- Upper shell of a rechargeable pack that pupils lift in and out of a robot.
- Datum: centre of the pack's underside; x and y level, z up.
- Contents: seven AA cells, each up to 14.5 mm in diameter and 50.5 mm long, lying along y in a row of four and a row of three. Their block is centred at y = -2.9.
- A floor, 1.3 mm thick, closes it below for good.
- Cradle: two blocks with faces at y = ±30, each with an upright groove at x = 0, 4.1 mm round, centred 2.2 mm deep, 3 mm slot.
- Two sockets for 2.5 mm plugs open upwards at x = ±5, y = 26.2. They are 3.6 mm across and 8.1 mm long, and their mouths lie 1.8 mm deep. The charger's plug has a small key midway between them.
- Pack mass 215 g; it may be dropped.
- Classroom use, 10,000 a year.

Four cells side by side take 58 mm. With 1.2 mm walls, 0.1 mm of draft and about 0.5 mm of play the case is 61 mm long. Two nested rows are 14.5 + 12.6 = 27.1 mm high, so with the floor and a 1.3 mm top the pack comes to 30 mm.

The cells are pushed to one end of the 60 mm width. That leaves a bay about 6.4 mm wide at the other, just enough for the sleeves that hold the sockets. The sockets press in from inside against a shoulder, so pushing a plug in loads the press fit; pulling it out draws the socket onto the shoulder.

A rib on each side slides into the cradle's groove, so the pack lifts straight out. The ribs stop at 28 mm height, below the rounded top edge.

ABS is tough and welds to a floor of the same material by ultrasound; the rim is left flat for that. The shell is injection moulded open side down, and a sleeve that draws upwards forms each rib. A shallow recess between the sockets takes the key of the charger's plug, but does not keep its poles right: both are centred, so with these alone the plug also goes in turned round, and charging backwards can heat the cells until they vent. Shifting a key only 0.6 mm high would not help, since 7 mm pins meet the sockets 1.8 mm down. So the designer of the charger's plug is asked for a lip, 5 mm wide and 2 mm thick, that reaches 8 mm down the outside of the wall at y = 30 when the plus pin is at x = 5, the pack's plus socket. Its inner face is 4 mm from the line of the pins, which leaves 0.4 mm to the wall at the lip's lower end, where the draft has drawn the wall in by 0.2 mm, and it runs from x = 3 to x = 8, where the wall is plain, since the rib ends at x = 2.1. Turned round, the lip lands on the pack's top and holds the pins 1 mm above it. A plug without the lip can still charge the cells backwards, so none may be supplied with the pack.

The model, in CadQuery:

```python
"""Battery case. Open below; its flat rim is welded to the floor."""

import cadquery as cq

GRID = 15
FINE_DRAFT = 0.6
GROOVE_D = 4.1
GROOVE_AT = 2.2
STUD_D, STUD_NECK, STUD_H = GROOVE_D + 0.08, 2.8, 2.9  # friction fit
STUD_ROOT, RIB_NICK = 0.3, 0.7
SOCKET_D = 3.6
SOCKET_L = 8.1
SOCKET_BOSS_D = 5.8
SOCKET_SEAT = 2.8
MOUTH_D, MOUTH_L = 3, 1.8  # every socket lies behind this hole in its housing
PORT_DEPTH = MOUTH_L + SOCKET_L
SOCKET_SEAT_D = SOCKET_D - 0.05
PACK_L = 61
PACK_W = 60
PACK_H = 30
PACK_ROUND = 2
PACK_RIB_L = 28
PACK_WALL = 1.2
PACK_TOP = 1.3
PACK_FLOOR = 1.3
PACK_SOCKET = (5, 26.2)
BOTH = (-1, 1)


def rib_profile():
    """The section of a rib on the face y = 0, which slides into a groove."""
    return (
        cq.Sketch()
        .push([(0, GROOVE_AT)])
        .circle(STUD_D / 2)
        .reset()
        .push([(0, GROOVE_AT / 2 - STUD_ROOT)])
        .rect(STUD_NECK, GROOVE_AT)
        .reset()
        .rect(GRID, 2 * STUD_H, mode="i")
        .polygon(
            [(-RIB_NICK, STUD_H), (0, STUD_H - RIB_NICK), (RIB_NICK, STUD_H), (-RIB_NICK, STUD_H)],
            mode="s",
        )
        .clean()
    )


def socket_seat():
    """The room of a socket that is pressed in from behind: mouth at z = 0, shoulder, seat and lead-in."""
    seat = MOUTH_L + SOCKET_SEAT
    return (
        cq.Workplane("XZ")
        .polyline([
            (0, 0),
            (MOUTH_D / 2, 0),
            (MOUTH_D / 2, MOUTH_L),
            (SOCKET_SEAT_D / 2, MOUTH_L),
            (SOCKET_SEAT_D / 2, seat),
            (SOCKET_D / 2 + 0.06, PORT_DEPTH),
            (0, PORT_DEPTH),
        ])
        .close()
        .revolve(360, (0, 0, 0), (0, 1, 0))
    )


def pack_outline(inset):
    return (
        cq.Sketch()
        .rect(PACK_L - 2 * inset, PACK_W - 2 * inset)
        .vertices()
        .fillet(max(PACK_ROUND - inset, 0.3))
        .reset()
    )


case = (
    cq.Workplane("XY", origin=(0, 0, PACK_FLOOR))
    .placeSketch(pack_outline(0))
    .extrude(PACK_H - PACK_FLOOR, taper=FINE_DRAFT)
    .faces(">Z")
    .edges()
    .fillet(PACK_ROUND - 0.5)
)
cavity = (
    cq.Workplane("XY", origin=(0, 0, PACK_FLOOR))
    .placeSketch(pack_outline(PACK_WALL))
    .extrude(PACK_H - PACK_FLOOR - PACK_TOP, taper=FINE_DRAFT)
)
case = case.cut(cavity)

bosses = (
    cq.Workplane("XY", origin=(0, 0, PACK_H - PACK_TOP))
    .pushPoints([(s * PACK_SOCKET[0], PACK_SOCKET[1] + 0.2) for s in BOTH])
    .rect(SOCKET_BOSS_D, SOCKET_BOSS_D + 0.2)
    .extrude(PACK_TOP - PORT_DEPTH, taper=FINE_DRAFT)
)
case = case.union(bosses)

room = socket_seat().rotate((0, 0, 0), (1, 0, 0), 180)
for s in BOTH:
    case = case.cut(room.translate((s * PACK_SOCKET[0], PACK_SOCKET[1], PACK_H)))

# key for the charger's plug
key = cq.Workplane("XY", origin=(0, PACK_SOCKET[1], PACK_H - 0.6)).box(2.6, 3, 0.6, centered=(True, True, False))
case = case.cut(key)

rib = (
    cq.Workplane("XY", origin=(0, PACK_W / 2, PACK_FLOOR))
    .placeSketch(rib_profile())
    .extrude(PACK_RIB_L - PACK_FLOOR)
)
case = case.union(rib).union(rib.mirror("XZ"))

result = case
```
